Each arm of a small spraying drone ends in a motor that must be held level above a 16 mm round tube. Measured from the motor's axis, its 36 mm foot has four M3 threads on a 25 mm circle, at 45 degrees to the arm, and its shaft ends below the foot in an 8 mm circlip; underneath, two supports, 27 mm wide and 6 mm long, lie 24 mm inboard and 24 mm outboard, each with M3 threads 10.5 mm to either side of the tube's centreline. The motor lifts with up to 25 N and twists with 0.4 N m, in drifting water mist, and 160 of these are needed a year.

Everything this piece joins is flat and parallel, so it is a flat plate, laser-cut from 2 mm aluminium 7075-T6 and anodised against the mist.

The supports are 48 mm apart. Half the lift at each pair of motor screws, 15.2 mm from a support, bends the plate with 12.5 × 15.2 = 190 N mm. Across the motor screws 27 mm of width is left, which gives about 10 MPa, far below yield.

A 38 mm round pad carries the whole 36 mm foot, and the strip beyond it is 30 mm wide, to cover the 27 mm supports. The 10 mm eye clears the circlip. All eight screw holes are 3.2 mm. Both ends stop at 28.5 mm, just past their supports. Nothing is fastened farther inboard, so a plate that ran on to 76 mm there, even with four slots and a window in it, would put about 5 g of dead weight on every arm, half of this plate's own 9.5 g.

CAD program (OpenSCAD, mm):

```openscad
// Motor plate.

$fn = 96;

m3_clear = 3.2;
arm_angles = [45, -45, -135, 135]; // of the motor screws, from the arm's outboard direction
clamp_bolt = 10.5;
tip_clamp_x = [-24, 24];
mount_t = 2;
mount_w = 30;
mount_in = -28.5;
mount_out = 28.5;
mount_pad_d = 38;
mount_eye_d = 10;
mount_corner = 3;
motor_pcd = 25;
sides = [1, -1];
eps = 0.01;

function polar(r, angle) = [r * cos(angle), r * sin(angle)];

motor_bolts = [for (angle = arm_angles) polar(motor_pcd / 2, angle)];
mount_bolts = [for (x = tip_clamp_x, side = sides) [x, side * clamp_bolt]];

module hole(d) {
    translate([0, 0, -eps])
        cylinder(h = mount_t + 2 * eps, d = d);
}

module outline() {
    translate([(mount_in + mount_out) / 2, 0])
        offset(r = mount_corner)
            square([mount_out - mount_in - 2 * mount_corner, mount_w - 2 * mount_corner], center = true);
    circle(d = mount_pad_d);
}

difference() {
    linear_extrude(height = mount_t)
        outline();
    hole(mount_eye_d);
    for (p = concat(motor_bolts, mount_bolts))
        translate(p)
            hole(m3_clear);
}
```
